Drive wheels on our indoor robot throw mop water up at the electronics. Please design the cover over one wheel. Datum: the bottom plate's top face, below the axle, on the wheel's middle plane.

- Wheel: 165 mm diameter, 45 mm wide, axle 44.5 mm up. At full bump it rises 6.6 mm and moves 3.8 mm back.
- It drops out downward through a slot 170 × 51 mm.
- The beam that carries it stands 33 mm inboard, so that side stays open.
- Two M4 threads in the plate, 38 mm outboard, 50 mm in front of and behind the axle.
- The lid's underside is 141 mm up.

There is no load beyond spray and the odd stone. Quantity: 600 a year.

Spray needs a roof and an outer wall, not strength, so 1 mm steel sheet is enough, zinc-plated against the wet. A deep-drawn arch would need a tool; here one laser-cut blank is folded instead. A half-octagon cheek carries five flanges that reach over the tyre, and a foot turned outboard for the two screws.

The flanges make the well 51 mm deep, from 27 mm outboard to 24 mm inboard, 1.5 mm past the tyre's inner face. The cheek clears the tyre by 3.5 mm.

Height is 139 mm, 2 mm under the lid. At full bump the tyre keeps 4.4 mm below the roof, and 2.8 mm at the rear sloping flange, which is the tightest place.

Each flange stops 3 mm short of its corners so that the folds don't collide. A little spray can pass those slits.

The model, in build123d:

```python
"""Wheel well. A shallow pan on edge, its outer face at z = 0: five flanges reach over the tyre, the foot turns away from it.

y points up and z inboard. The origin is on the plate's top face, below the axle, 27 mm outboard of the wheel's middle plane.
"""

from math import radians, tan
from build123d import *

CLEAR = {3: 3.4, 4: 4.5, 5: 5.5, 6: 6.6, 8: 9}
PLATE_Z = 33
BASE_T = 5
SHEET = 2
PLATE_TOP = PLATE_Z + BASE_T
WELL_T = 1
WELL_HALF = 91
WELL_TOP = 177
WELL_DEEP = 51
WELL_FOOT = 20
WELL_SCREW = (50, 11)
UP = Vector(0, 0, 1)


def holes(points, d):
    """Round holes in a sketch."""
    with BuildSketch() as sketch:
        with Locations(*points):
            Circle(d / 2)
    return sketch.sketch


def bent_strip(line, width, thick=SHEET):
    """A strip bent along its middle line (x, z), with an inside radius of one thickness."""
    with BuildPart() as strip:
        with BuildSketch(Plane.XZ):
            with BuildLine():
                FilletPolyline(*line, radius=1.5 * thick)
            trace(line_width=thick)
        extrude(amount=width / 2, both=True)
    return strip.part


def well_cheek():
    """Corners of the wheel well's side, from the front foot over the top: half an octagon."""
    high, cut = WELL_TOP - PLATE_TOP, round(WELL_HALF * (1 - tan(radians(22.5))))
    return [Vector(p) for p in ((WELL_HALF, 0), (WELL_HALF, high - cut), (WELL_HALF - cut, high), (cut - WELL_HALF, high), (-WELL_HALF, high - cut), (-WELL_HALF, 0))]


WELL_RELIEF = 3

cheek, bend = well_cheek(), 2 * WELL_T
with BuildPart() as well:
    with BuildSketch():
        Polygon(*cheek, align=None)
        offset(amount=-bend, kind=Kind.INTERSECTION)
    extrude(amount=WELL_T)
    for a, b in zip(cheek, cheek[1:]):
        line = [(-bend - 1, WELL_T / 2), (-WELL_T / 2, WELL_T / 2), (-WELL_T / 2, WELL_DEEP)]
        with Locations(Plane((a + b) / 2, x_dir=(b - a).cross(UP), z_dir=UP)):
            add(bent_strip(line, (b - a).length - 2 * WELL_RELIEF, WELL_T))
    with Locations(Plane((0, 0, 0), x_dir=(0, -1, 0), z_dir=UP)):
        add(bent_strip([(-bend - 1, WELL_T / 2), (-WELL_T / 2, WELL_T / 2), (-WELL_T / 2, -WELL_FOOT)], 2 * (WELL_HALF - 2 * WELL_RELIEF), WELL_T))
    with BuildSketch(Plane.XZ):
        add(holes([(k * WELL_SCREW[0], -WELL_SCREW[1]) for k in (1, -1)], CLEAR[4]))
    extrude(amount=bend, both=True, mode=Mode.SUBTRACT)

result = well.part
```
